We are building a free-standing electrical cabinet, 600 mm wide and 1,300 mm deep, indoors on a workshop floor. Please design its floor; four a year.

Datum: the middle of the floor, x right, y to the rear. Both side walls are welded along its long edges. The complete cabinet weighs about 300 kg and stands on four levelling feet with M12 studs, at x = ±240, y = ±610. They are adjusted and locked from below.

Cables come up from a duct underneath, 90 mm wide, whose middle line is y = 490. They need an opening about 120 mm long centred at x = -160. The duct's end is held from below by two M5 screws at x = -260, y = 430 and 550. An M6 earth screw goes in from above at the centre. Hands will reach through the opening during wiring.

Feet, cable duct and earth screw all fasten to the floor, so I make it a thick plate and put the threads in it. At 8 mm, M12 has 4.6 pitches, M6 has eight and M5 has ten. A quarter of 300 kg is 0.74 kN a foot, light work for the M12 thread, and a lock nut below fixes the height.

The side walls stand on the long edges and stiffen the plate lengthwise, so it needs no ribs.

The plate is mild steel S235, which welds readily to steel sheet walls. It is laser-cut to 600 x 1,300 mm with 4 mm corners, then drilled and tapped in a jig. The cable opening is 120 x 80 mm, 5 mm inside the duct on each side so that the duct's walls are covered. It has 20 mm corners, and its edges are broken to spare cables and hands.

Powder coating follows, since bare steel would rust; the threads and the earth screw's seat are masked.

The part in CadQuery (millimetres):

```python
"""Cabinet floor."""

import cadquery as cq


def corners(u, v):
    return [(-u, -v), (u, -v), (u, v), (-u, v)]


BOTH = (-1, 1)
CABINET_X = 9010
CABINET_Y = -950
CABINET_W = 600
CABINET_D = 1300
DUCT_Y = 190
DUCT_W = 90
DUCT_SCREW = 60
DUCT_X = CABINET_X - CABINET_W / 2 + 40
CABINET_EARTH = (0, 0)

CABINET_FEET = corners(CABINET_W / 2 - 60, CABINET_D / 2 - 40)

x = DUCT_X - CABINET_X
y = DUCT_Y - CABINET_Y - CABINET_D / 2

window = (
    cq.Workplane("XY")
    .center(x + 100, y)
    .rect(120, DUCT_W - 10)
    .extrude(8)
    .edges("|Z")
    .fillet(20)
)

floor = (
    cq.Workplane("XY")
    .rect(CABINET_W, CABINET_D)
    .extrude(8)
    .edges("|Z")
    .fillet(4)
    .faces(">Z")
    .workplane(origin=(0, 0, 0))
    .pushPoints(CABINET_FEET)
    .hole(12)
    .pushPoints([CABINET_EARTH])
    .hole(6)
    .pushPoints([(x, y + s * DUCT_SCREW) for s in BOTH])
    .hole(5)
    .cut(window)
)

result = floor
```
